The forearm of a prosthesis hangs on this part, which carries the lock's torque from the middle of the elbow out to both sides. It must slide in from one side at final assembly.

Distances are from the elbow's mid-plane, alike on both sides.

- Lock sector: hexagon hole 12 mm across flats, out to 3 mm.
- Journal sleeves: round bore 13.65 mm, from 3 to 26 mm. They run in bushes from 11 to 23 mm.
- Forearm's steel arms: hexagon holes 12 mm across flats, 26 to 29 mm.
- End caps: each bears on the arm at 29 mm, has a recess 14 mm wide and 2.5 mm deep, and is held by one M4 screw into this part.
- Loads: 70 N m from the sector, half to each arm, and 3.3 kN across the shaft from the lock's tooth.

Yearly need: 100.

A hexagon carries the torque without keys or pins, and passes through sector, sleeves and arms in one push. It starts as sawn 1/2 inch hexagon bar in 42CrMo4, with its flats ground to 11.98 mm for a close fit in the 12 mm holes.

The corners are turned to 13.6 mm. They then fit the sleeves' round bores with 0.05 mm to spare, and the flats keep 6.4 of their 6.9 mm width.

Each half carries 35 N m: 35,000 / 325 mm³ = 108 MPa in torsion. The tooth's load, 1,670 N on each bush centred 17 mm out, bends it with 28 N m, about 155 MPa at the corners. Together that is about 245 MPa, which the steel bears unhardened.

The shaft is 62 mm long and stands 2 mm beyond each arm, inside the cap's recess. That length is a 2 mm chamfered nose, which leads it through the holes. Each end is tapped M4, 12 mm deep.

The part in CadQuery (millimetres):

```python
"""Elbow shaft. Its ground flats drive sector and saddle, its turned corners carry the sleeves, and its nose leads it in."""

import cadquery as cq

HEXAGON, HEXAGON_PLAY, SHAFT_D, SHAFT_NOSE, SHAFT_THREAD = 12, 0.02, 13.6, 2, 12
SADDLE_IN = 26
SADDLE_T = 3
SADDLE_OUT = SADDLE_IN + SADDLE_T
CAP_SEAT = 32.5


def hexagon(flats, half):
    return (
        cq.Workplane("XY")
        .polygon(6, flats, circumscribed=True)
        .extrude(half, both=True)
        .rotate((0, 0, 0), (0, 0, 1), 30)
    )


def elbow_shaft_round():
    end = SADDLE_OUT + SHAFT_NOSE
    return (
        cq.Workplane("XY")
        .circle(SHAFT_D / 2)
        .extrude(end, both=True)
        .faces("<Z or >Z")
        .edges()
        .chamfer(SHAFT_NOSE)
        .faces(">Z")
        .workplane()
        .hole(4, SHAFT_THREAD)
        .faces("<Z")
        .workplane()
        .hole(4, SHAFT_THREAD)
    )


shaft = elbow_shaft_round().intersect(hexagon(HEXAGON - HEXAGON_PLAY, CAP_SEAT))

result = shaft
```
